This is the last gear of a small toy drive, and half of its overload clutch. It is driven by a 10-tooth pinion of module 0.5, 20 degrees, shifted by +0.4, with a tip diameter of 6.3 and a centre distance of 10.55 mm. It must turn 3.2 times slower than the pinion.

Measure along the axle from the clutch's face. The pinion's teeth reach from 4.7 to 0.4 mm before it, and a larger wheel starts at 4.7. The axle is a 2 mm hexagon, on which the gear turns and slides freely. The clutch has six pockets with 37 degree flanks, 0.5 deep, from radius 3.4 out to its open rim at 6, and a central recess 4.5 across and 4 deep. A spring of 3.3 outside diameter pushes the gear toward the clutch; it gives 3.5 N with its end 3.3 mm before the face. Slip is wanted near 40 mN m. Dry, indoors, 100,000 a year.

The ratio asks for 32 teeth. I shift them by −0.4 to match the pinion, which gives a tip diameter of 16.8 mm. Moulded acetal suits dry teeth and sliding ramps, and it forms teeth, ramps and bore in one shot.

The toothed part is 3.2 mm thick. Six ramps, 0.6 high, stand on it between radii 3.8 and 5.8 with the pockets' 37 degree flanks. To slip, the gear backs off by the pockets' 0.5 mm, which still leaves 0.9 mm to the larger wheel.

A sliding gear can cock and jam. The 2.4 mm bore has only 0.09 mm of play over the hexagon's corners, but on 3.2 mm of length that still allows 1.6 degrees. A 4.2 mm hub, 3.8 long, reaches into the clutch's recess and brings the guided length to 6.7 mm, up to its chamfer, which halves the tilt. The hub's mouth is chamfered to thread onto the axle.

Slip torque depends on friction at ramps, teeth and bore, so it has to be measured.

The model, in build123d:

```python
"""Output gear. Free to turn and slide on the axle. The spring holds its ramps in the clutch, and at about 40 mN m it backs off and clicks over.
z = 0 is the gear's back, which the spring pushes on; the clutch's face lies at z = 3.3."""

import math
from build123d import *

DRAFT = 0.6
SIDES = (-1, 1)
AXLE_BORE = 2.4
MODULE = 0.5
WHEEL_TEETH = 32
SHIFT = 0.4
WHEEL_TIP, TOOTH_ROOT = 1.2, 1.35  # in modules; contact ratio 1.4 with the pinion, and over 1 with all play taken up
OUTPUT_FACE = 3.2
DOGS = 6
DOG_H = 0.6
DOG_RADII = (3.8, 6)
OUTPUT_HUB, OUTPUT_HUB_L = 4.2, 3.8  # reaches into the clutch, and keeps the sliding gear from cocking


def tan(degrees):
    return math.tan(math.radians(degrees))


def polar(radius, degrees):
    return radius * math.cos(math.radians(degrees)), radius * math.sin(math.radians(degrees))


def post(d, root, tip, x=0, y=0, draft=DRAFT):
    """A boss or core pin along z: d across at its tip, and wider toward its root by the draft."""
    place = Plane((x, y, root), x_dir=(1, 0, 0), z_dir=(0, 0, tip - root))
    if not draft:
        return Solid.make_cylinder(d / 2, abs(tip - root), place)
    return Solid.make_cone(d / 2 + abs(tip - root) * tan(draft), d / 2, abs(tip - root), place)


def lead_in(d, z, way, by=0.3):
    """The chamfer at the mouth of a bore of d on the z axis; way points into the bore."""
    return post(d - 0.6, z - way * 0.1, z + way * (by + 0.3), draft=45)


def grown(points, by):
    """The polygon with every side moved outward."""
    sides = list(zip(points, points[1:] + points[:1]))
    sense = math.copysign(1, sum(a[0] * b[1] - a[1] * b[0] for a, b in sides))
    normals = [Vector(b[1] - a[1], a[0] - b[0]).normalized() * sense for a, b in sides]
    return [tuple(Vector(p) + (m + n) * (by / (1 + m.dot(n))))[:2] for p, m, n in zip(points, normals[-1:] + normals, normals)]


def prism(points, root, tip, draft=DRAFT):
    """A wall or pocket along z: the polygon at its tip, and wider toward its root by the draft."""
    ends = ((grown(points, abs(tip - root) * tan(draft)), root), (points, tip))
    return Solid.make_loft([Wire.make_polygon([(x, y, z) for x, y in outline]) for outline, z in ends], ruled=True)


def gear(teeth, shift, tip, phase):
    """Involute teeth of 20 degrees; one tooth stands at the angle phase."""
    pitch = MODULE * teeth / 2
    base, root, outer = pitch * polar(1, 20)[0], pitch - MODULE * (TOOTH_ROOT - shift), pitch + MODULE * (tip + shift)
    involute = lambda a: math.tan(a) - a
    half = lambda r: math.degrees((MODULE * (math.pi / 2 + 2 * shift * tan(20)) - 0.04) / (2 * pitch) + involute(math.radians(20)) - involute(math.acos(min(base / r, 1))))
    start = max(base, root)
    radii = (start, (start + outer) / 2, outer)
    with BuildSketch() as outline:
        with BuildLine():
            for k in range(teeth):
                mid = phase + 360 * k / teeth
                for side in SIDES:
                    ThreePointArc(*[polar(r, mid + side * half(r)) for r in radii])
                    if root < base:
                        Line(polar(root, mid + side * half(base)), polar(base, mid + side * half(base)))
                Line(polar(outer, mid - half(outer)), polar(outer, mid + half(outer)))
                Line(polar(root, mid + half(start)), polar(root, mid + 360 / teeth - half(start)))
        make_face()
    return outline.sketch


def dogs(z, longer=0):
    """The ramps of the slip clutch, 37 degrees steep."""
    ramp = Plane.YZ * prism([(-1.2, z), (1.2, z), (0.4, z + DOG_H), (-0.4, z + DOG_H)], DOG_RADII[0] - longer, DOG_RADII[1] - 0.2 + 2 * longer, 0)
    return [Rot(0, 0, 360 * k / DOGS) * ramp for k in range(DOGS)]


with BuildPart() as output:
    extrude(gear(WHEEL_TEETH, -SHIFT, WHEEL_TIP, 180 / WHEEL_TEETH), amount=OUTPUT_FACE, dir=(0, 0, 1))
    add([*dogs(OUTPUT_FACE), post(OUTPUT_HUB, OUTPUT_FACE, OUTPUT_FACE + OUTPUT_HUB_L)])
    add([post(AXLE_BORE, -1, 9, draft=0), lead_in(AXLE_BORE, OUTPUT_FACE + OUTPUT_HUB_L, -1)], mode=Mode.SUBTRACT)

result = output.part
```
